Steel clamps grip the upper and lower yokes of an oil-filled transformer's core. The core is earthed by one strap only, so every clamp must be insulated from it elsewhere. Design the piece that lies between a clamp and a yoke; one pattern must serve all four places. Positions are from the yoke's middle.
- Core: 154 mm thick, with an outer flat 70 mm high and 730 mm long. The next step is 100 mm high and lies 8.5 mm deeper. At 0 and ±330 mm the limbs carry the outer flat on toward the coils, 70 mm wide.
- Clamps: flat faces 160 mm apart, reaching 57 mm from the yoke's centre line toward the coils and 83 mm away from them.
- 16 mm clamping rods cross at ±450 mm. Lifting ears on the upper clamps begin at ±420 mm.
- It stays squeezed for decades in mineral oil, at up to about 100 °C.
- 1200 a year.

A second contact between core and clamp would close a loop with the earth strap, and stray flux would drive current round it. The pad has to prevent that under steady pressure in hot oil. Pressboard suits this: it soaks up the oil and insulates better for it. A plain oblong is cut on a steel-rule die, which is cheap at 1200 a year.

The thickness of 3 mm fills the gap on each side, (160 - 154)/2. The pad is 130 mm high, so it stands 30 mm past the 70 mm flat above and below and also screens the next step. The three limbs set this height, because there the flat runs on toward the coils. A pad 100 mm high would screen the yoke's next step too, but at the limbs it would end 7 mm short of the clamp's edge. That edge would face the bare core across 3 mm of oil, which a loose sheet or a metal chip can bridge. At 130 mm the pad reaches 8 mm past the edge.

Its 820 mm length passes the flat by 45 mm at each end and stops 10 mm short of the lifting ears. The rods lie farther out, so the pad needs no holes and fits either way round.

The model, in build123d:

```python
"""Clamp pad."""

from math import acos, sin, tan
from build123d import *

LIMB_PITCH = 330
CORE_STEPS = [(160, 57), (145, 88), (125, 115), (100, 137), (70, 154)]  # strip width, stack
STRIP_W = CORE_STEPS[0][0]
PAD_T = 3
CLAMP_PAD_H = 130  # 8 past the clamp's edge, where the limbs carry the core's flat on


def outline(points):
    """A face through (x, y) or (x, y, corner radius)."""
    if sum(a[0] * b[1] - a[1] * b[0] for a, b in zip(points, [*points[1:], points[0]])) < 0:
        points = points[::-1]
    corners = []
    for k, point in enumerate(points):
        here = Vector(*point[:2])
        if len(point) < 3 or not point[2]:
            corners.append([here])
            continue
        a, b = ((Vector(*points[n % len(points)][:2]) - here).normalized() for n in (k - 1, k + 1))
        half, r = acos(a.dot(b)) / 2, point[2]
        corners.append([here + a * (r / tan(half)), here + (a + b).normalized() * (r / sin(half) - r), here + b * (r / tan(half))])
    edges = []
    for corner, following in zip(corners, [*corners[1:], corners[0]]):
        if len(corner) == 3:
            edges.append(Edge.make_three_point_arc(*corner))
        if (following[0] - corner[-1]).length > 1e-6:
            edges.append(Edge.make_line(corner[-1], following[0]))
    return Face(Wire(edges))


def oblong(x0, x1, y0, y1, r=0):
    return [(x0, y0, r), (x1, y0, r), (x1, y1, r), (x0, y1, r)]


def plate(corners, t, holes=()):
    """A flat piece from z = 0 to t, with holes (x, y, diameter)."""
    with BuildPart() as piece:
        with BuildSketch():
            add(outline(corners))
            for x, y, d in holes:
                with Locations((x, y)):
                    Circle(d / 2, mode=Mode.SUBTRACT)
        extrude(amount=t)
    return piece.part


w = 2 * LIMB_PITCH + STRIP_W
h = CLAMP_PAD_H
t = PAD_T
r = 0
holes = ()

result = plate(oblong(-w / 2, w / 2, -h / 2, h / 2, r), t, holes)
```
